- Turns with the handwheel and drives a valve disc down or lifts it, 12 mm in four turns.
- Datum: the lowest point, which pushes on the disc; up positive.
- Disc: flat-floored socket, 22.5 mm bore. A nut with an 18.5 mm bore retains the stem from 4.8 up; the disc must swivel and rock.
- Bonnet: Tr 18 × 3 thread, 28.5 mm long, 15 mm at its crests. Its lower end is at 32.5 when shut and 20.5 when open. A cone in it, 30° to the axis, narrows to 13.2 mm at 61.5 when open and is the upper stop.
- Packing and gland: for a 13 mm shank.
- Wheel hub: rests at 120; 10 mm square hole, 6.8 mm high. A 0.8 mm plate, 1.6 mm washer and M8 nut, 6.8 mm high, clamp it.
- 7 kN thrust, 15.4 N m; wet, up to 120 °C.
- Quantity: 20,000 a year.

Everything here is round except one square, so the stem is turned from C360 brass bar in one chucking on a centre, and the square is milled afterwards. It goes in from below, so the 13 mm shank must pass the bonnet's 15 mm thread crests.

The button is 22 mm across and 4.5 mm thick. Its face is domed by 0.5 mm, so it pushes in the middle and the disc can rock. The drive thread runs from 15 to 51.5 mm, which leaves 19 mm in the bonnet when shut. Above it a 30° cone forms the back seat.

The square is 9.96 mm, 0.04 mm under the hub's hole. At 15.4 N m it sees about 15,400 / (0.208 × 9.96³) = 75 MPa in torsion. It is 6.5 mm long, 0.3 mm shorter than the hub, so the nut clamps the hub against the shoulder. A cone leads the hub on.

The part in CadQuery (millimetres):

```python
"""Stem. From below: domed button, neck, drive thread, back-seat cone, shank, square and nut thread."""

from math import ceil, radians, sqrt, tan
import cadquery as cq

LEAD_IN, CHAMFER = 1, 0.5  # on male threads; how far the groove's cutter reaches past the crest
NECK_TOP = 50
SEAT_Z, SEAT_ANGLE = 2, 30  # seat and back seat have the same angle
DRIVE_D, DRIVE_PITCH, DRIVE_ANGLE = 18, 3, 30  # trapezoidal stem thread Tr 18 x 3, which locks itself
DRIVE_CLEAR = 0.25
STEM_GROOVE = 1.1
BACK_SEAT_Z = 28.5
GUIDE_D = 13.2
SOCKET_FLOOR = 3
TURNS, BACKED_OFF = 4, 0.5  # seat to back seat; left half a turn short of the back seat
STEM_D = 13
BUTTON_D, BUTTON = 22, 4.5
DOME = 0.5  # the button bears on its middle alone, so that the disc can rock and swivel
STEM_CORE_D, DRIVE_FROM, DRIVE_TO = 14.4, 15, 51.5
SQUARE_AF, SQUARE = 9.96, 6.5  # a close fit in the hub; a cone leads it in
TIP_D = 8
TIP = 17.5
TIP_RELIEF_D = 6.2
TIP_RELIEF = 2
WHEEL_Z = 135.5
STROKE = TURNS * DRIVE_PITCH
SEAT_SLOPE = tan(radians(SEAT_ANGLE))
DISC_Z = SEAT_Z + STROKE - BACKED_OFF * DRIVE_PITCH
STEM_Z = DISC_Z + SOCKET_FLOOR
STEM_SHOULDER = WHEEL_Z - STEM_Z
DRIVE_DEPTH = DRIVE_PITCH / 2 + DRIVE_CLEAR
STEM_CONE = NECK_TOP + BACK_SEAT_Z - (SEAT_Z + SOCKET_FLOOR + STROKE) + (GUIDE_D - STEM_D) / 2 / SEAT_SLOPE
SQUARE_LEAD = (STEM_D - TIP_D) / 2
DOME_R = (BUTTON_D**2 / 4 + DOME**2) / (2 * DOME)


def drive_grooves(root, mouth, width, start, end):
    """The turns of the stem thread's groove from start to end; it is so wide at the radius root and opens toward the radius mouth."""
    flare = width / 2 + abs(mouth - root) * tan(radians(DRIVE_ANGLE / 2))
    helix = cq.Wire.makeHelix(DRIVE_PITCH, DRIVE_PITCH, root)
    groove = (
        cq.Workplane("XZ")
        .polyline([(root, -width / 2), (root, width / 2), (mouth, flare), (mouth, -flare)])
        .close()
        .sweep(cq.Workplane(obj=helix), isFrenet=True)
    )
    return [groove.translate((0, 0, start + turn * DRIVE_PITCH)) for turn in range(-1, ceil((end + width - start) / DRIVE_PITCH))]


button, core, drive, shank, tip = BUTTON_D / 2, STEM_CORE_D / 2, DRIVE_D / 2, STEM_D / 2, TIP_D / 2
square_top, top = STEM_SHOULDER + SQUARE, STEM_SHOULDER + TIP
stem = (
    cq.Workplane("XZ")
    .moveTo(0, 0)
    .threePointArc((button / 2, DOME_R - sqrt(DOME_R**2 - (button / 2) ** 2)), (button, DOME))
    .lineTo(button, BUTTON)
    .lineTo(core, BUTTON)
    .polyline([(core, DRIVE_FROM), (drive, DRIVE_FROM + LEAD_IN), (drive, DRIVE_TO - LEAD_IN), (core, DRIVE_TO),
               (core, STEM_CONE - (core - shank) / SEAT_SLOPE), (shank, STEM_CONE), (shank, square_top - SQUARE_LEAD), (tip, square_top),
               (TIP_RELIEF_D / 2, square_top), (TIP_RELIEF_D / 2, square_top + TIP_RELIEF), (tip, square_top + TIP_RELIEF),
               (tip, top - LEAD_IN), (tip - LEAD_IN, top), (0, top)], includeCurrent=True)
    .close()
    .revolve(360, (0, 0, 0), (0, 1, 0))
)
for groove in drive_grooves(drive - DRIVE_DEPTH, drive + CHAMFER, STEM_GROOVE, DRIVE_FROM, DRIVE_TO):
    stem = stem.cut(groove)
stem = stem.cut(
    cq.Workplane("XY", origin=(0, 0, STEM_SHOULDER))
    .circle(STEM_D)
    .rect(SQUARE_AF, SQUARE_AF)
    .extrude(SQUARE)
)

result = stem
```
